Please design the hollow pivot that carries a belt tensioner's swinging arm and takes the mounting screw. Heights are from the engine face.

- Base: 17 mm bore through a boss that ends at height 13. The pivot is fixed here for good and must not touch the engine.
- Arm: two plain bushes, 25 mm bore, between heights 13.5 and 52, for a 25 f7 journal.
- Front plate: 2 mm thick, 23 mm bore, underside at 54. It must be held against 270 N pushing it off, and must not turn.
- Screw: M10, head 16 mm across and 10 high, bearing face 15.3 mm across. It pulls with 25 kN, and its head must stay below height 58.5, where the pulley starts.

The arm swings all the time the engine runs, in damp and salt. We need 150,000 a year.

The screw's 25 kN must pass down the pivot and never through the arm, so the pivot is a thick tube with a shoulder on the boss. Cold-formed C10C steel suits the volume, and is soft enough to flare at assembly. The journal is ground to 24.95 mm, and nickel plating brings it up to 25 f7.

The 17 mm foot is knurled and pressed in with 0.08 mm interference. It stops 0.5 mm short of the engine, so the shoulder does the clamping. The screw seat lies at height 48, which puts the head's top at 58. The bore is 11 mm. With its chamfer, the seat has about 70 mm² under the head, or 350 MPa, so settling must be tested.

Above the journal, a knurled 23 mm neck takes the plate. The wall there is only 1.8 mm, thin enough to flare out to 26.5 mm over the plate.

CAD program (OpenSCAD, mm):

```openscad
// Pivot. Hollow pivot with knurled foot and neck; its end is flared over the front plate.

$fn = 96;

BORE_D = 11;  // clearance for the M10 mounting bolt
BORE_CHAMFER = 0.5;
FOOT_D = 17;
JOURNAL_D = 24.95;  // the journal is 25 f7 once plated
NECK_D = 23;
FOOT_GAP = 0.5;  // the foot stops short of the engine, so that the shoulder clamps the base
SEAT_D = 19.5;  // sinks the head of an ISO 4762 M10 screw behind the pulley's rear edge
SEAT_Z = 48;
FLARE_D = 26.5;
FLARE_H = 1.5;
TIGHT = 0.08;  // interference of foot and neck, whose knurls are not drawn
PLATE_T = 2;
PLATE_Z = 54;
BOSS_Z = 13;

function xy(c) = [c[0], c[1]];
function unit(v) = v / norm(v);

// The arc of radius r that rounds corner c between its neighbours p and n.
function fillet(p, c, n, r) =
    let (
        u = unit(p - c),
        v = unit(n - c),
        half = acos(u * v) / 2,
        centre = c + unit(u + v) * r / sin(half),
        from = c + u * r / tan(half) - centre,
        to = c + v * r / tan(half) - centre,
        start = atan2(from[1], from[0]),
        sweep = (atan2(to[1], to[0]) - start + 540) % 360 - 180,
        steps = ceil($fn * abs(sweep) / 360)
    )
    [for (i = [0:steps]) let (a = start + sweep * i / steps) centre + r * [cos(a), sin(a)]];

// A polygon through [x, y] or [x, y, corner radius].
module rounded(corners) {
    count = len(corners);
    polygon([
        for (i = [0:count - 1])
            let (c = corners[i])
            each len(c) < 3
                ? [c]
                : fillet(xy(corners[(i + count - 1) % count]), xy(c), xy(corners[(i + 1) % count]), c[2])
    ]);
}

// A section of [r, z] or [r, z, corner radius], revolved about z.
module ring(corners) {
    rotate_extrude() rounded(corners);
}

top = PLATE_Z + PLATE_T;
foot_r = (FOOT_D + TIGHT) / 2;
neck_r = (NECK_D + TIGHT) / 2;

module pivot() {
    ring([
        [BORE_D / 2, FOOT_GAP],
        [foot_r - 0.4, FOOT_GAP],
        [foot_r, FOOT_GAP + 1],
        [foot_r, BOSS_Z],
        [JOURNAL_D / 2, BOSS_Z, 0.4],
        [JOURNAL_D / 2, PLATE_Z, 0.3],
        [neck_r, PLATE_Z],
        [neck_r, top],
        [FLARE_D / 2, top],
        [FLARE_D / 2, top + FLARE_H, 1],
        [SEAT_D / 2 + 1.2, top + FLARE_H, 1.2],
        [SEAT_D / 2, top - 1, 3],
        [SEAT_D / 2, SEAT_Z, 0.5],
        [BORE_D / 2 + BORE_CHAMFER, SEAT_Z],
        [BORE_D / 2, SEAT_Z - BORE_CHAMFER]
    ]);
}

pivot();
```
